- Links a lifting actuator's rod to the foot of a boat's sliding sonar strut.
- Datum: the strut's axis, at the height of the pin.
- Strut: upright aluminium tube, 38.1 mm square. The lug joins its aft face.
- Rod: 20 mm across, upright, 76 mm aft of the strut's axis. It comes from above and ends 11 mm below the pin.
- Pin: slotted spring pin, stainless, 8 mm, 40 mm long, crosswise through an 8.2 mm bore in the rod; it must sit tight in the lug.
- The rod has to float 4 mm each way along the pin, so that it takes no side load when the strut bends.
- Force: 1,000 N up or down.
- Under water, brackish to salt.
- 12 a year.

A short length of square tube already is a fork: two side walls for the pin, with room for the rod between them. I saw it from 38.1 mm tube with a 3.18 mm wall, the strut's own width, so it welds on flush. 6061-T6 welds well.

The piece is 81 mm long and reaches 24 mm past the pin. A 28 mm hole in the top wall lets the 20 mm rod in and leaves it room for 4 mm of float each way. An 8 mm hole through both sides holds the pin tight.

The rod's bore is too small for that float. A spring pin of this size is 8.5 to 8.8 mm across when free, so between the lug's walls it can open and grip the 8.2 mm bore. I ask the actuator's designer to have the bore drilled out to 9 mm before the rod is pinned. That clears the widest pin by 0.2 mm and leaves 5.5 mm of the rod on each side of the bore. The lug's own holes stay the same.

The pin bears with 1,000 / (2 × 8 × 3.18) = 20 MPa. At the weld, 57 mm from the rod, bending gives 57,000 / 4,778 mm³ = 12 MPa, low enough for metal that the weld has softened. The aft end stays open, so water drains out.

The model, in OpenSCAD:

```openscad
// Lift lug.

$fn = 96;

eps = 0.01;

TUBE_WALL = 3.18;
SONAR_TUBE = 38.1;
LIFT_X = 76;
LIFT_ROD = 20;
LUG_END = LIFT_X + 24;
LIFT_PIN = 8;
LIFT_FLOAT = 4;


module square_tube(size, length) {
    linear_extrude(length)
        difference() {
            square(size, center = true);
            square(size - 2 * TUBE_WALL, center = true);
        }
}


difference() {
    translate([SONAR_TUBE / 2, 0, 0])
        rotate([90, 0, 90])
            square_tube(SONAR_TUBE, LUG_END - SONAR_TUBE / 2);

    // lift rod, through the top wall only
    translate([LIFT_X, 0, SONAR_TUBE / 2 - TUBE_WALL - eps])
        cylinder(d = LIFT_ROD + 2 * LIFT_FLOAT, h = TUBE_WALL + 2 * eps);

    // lift pin, through both side walls
    translate([LIFT_X, 0, 0])
        rotate([90, 0, 0])
            cylinder(d = LIFT_PIN, h = SONAR_TUBE + 2 * eps, center = true);
}
```
